A toy's mainspring drives two pinions through this gear, which turns loosely on a 3.5 mm journal while the spring is being wound. The pinions have 8 and 7 teeth of module 0.5 and 20°, shifted outward by 0.45 module, at 12.0 and 11.75 mm from the journal's axis; a sprung disc beside the gear carries two opposite pawls, 1.4 mm wide at a radius of 6.4 mm, that must drive it one way and slip the other. Between the disc and a 5 mm collar on the journal there is 1.4 mm of room, the torque reaches 22 N mm, and 50,000 are needed a year.

Both centre distances call for 40 teeth. I shift them inward by 0.45 module to match the pinions, so the standard centres hold.

The tooth force is only 22/10 = 2.2 N, so a gear blanked from 0.6 mm steel will do, zinc-plated and oiled. Thin sheet alone would wobble on the journal. A collar drawn 0.6 mm out of it doubles the bearing to 1.2 mm and leaves 0.2 mm of end play.

Eight windows, 2 mm wide and 3.2 mm long, lie on the pawls' circle. The number is even, so both opposite pawls drop in together and share the load at 22/6.4/2 = 1.7 N each. The key must turn up to 45° before the next catch.

The part in CadQuery (millimetres):

```python
"""Main gear."""

import math
import cadquery as cq

BEARING_PLAY = 0.08
MODULE = 0.5
SHIFT = 0.45
GEAR_BACKLASH = 0.08
GEAR_TEETH = 40
JOURNAL_D = 3.5
GEAR_T = 0.6
GEAR_HUB = 0.6
WINDOWS, WINDOW_L, WINDOW_W = 8, 3.2, 2
PAWL_R = 6.4


def polar(r, degrees):
    return r * math.cos(math.radians(degrees)), r * math.sin(math.radians(degrees))


def toothed(teeth, shift, addendum, backlash):
    """Involute teeth of 20 degrees, each flank one arc; a tooth points along +u."""
    pitch, pressure = MODULE * teeth / 2, math.radians(20)
    base, tip, root = pitch * math.cos(pressure), pitch + MODULE * (addendum + shift), pitch - MODULE * (1.3 - shift)
    involute = lambda a: math.tan(a) - a
    half = lambda r: math.degrees((math.pi / 2 + 2 * shift * math.tan(pressure) - backlash / MODULE) / teeth + involute(pressure) - involute(math.acos(min(base / r, 1))))
    middle, step = base + 0.45 * (tip - base), 360 / teeth
    outline = cq.Workplane("XY").moveTo(*polar(root, -half(base)))
    for k in range(teeth):
        a = k * step
        if k:
            outline = outline.lineTo(*polar(root, a - half(base)))
        outline = (
            outline.lineTo(*polar(base, a - half(base)))
            .threePointArc(polar(middle, a - half(middle)), polar(tip, a - half(tip)))
            .lineTo(*polar(tip, a + half(tip)))
            .threePointArc(polar(middle, a + half(middle)), polar(base, a + half(base)))
            .lineTo(*polar(root, a + half(base)))
        )
    return outline.close()


# the pawls drop into these
windows = (
    cq.Workplane("XY")
    .polarArray(PAWL_R, 0, 360, WINDOWS)
    .rect(WINDOW_W, WINDOW_L)
    .extrude(GEAR_T)
    .edges("|Z")
    .fillet(0.25)
)

# drawn collar
collar = cq.Workplane("XY").circle((JOURNAL_D + BEARING_PLAY + GEAR_T) / 2).extrude(-GEAR_HUB)

result = (
    toothed(GEAR_TEETH, -SHIFT, 1, GEAR_BACKLASH)
    .extrude(GEAR_T)
    .cut(windows)
    .union(collar)
    .faces(">Z")
    .workplane(origin=(0, 0, 0))
    .hole(JOURNAL_D + BEARING_PLAY)
)
```
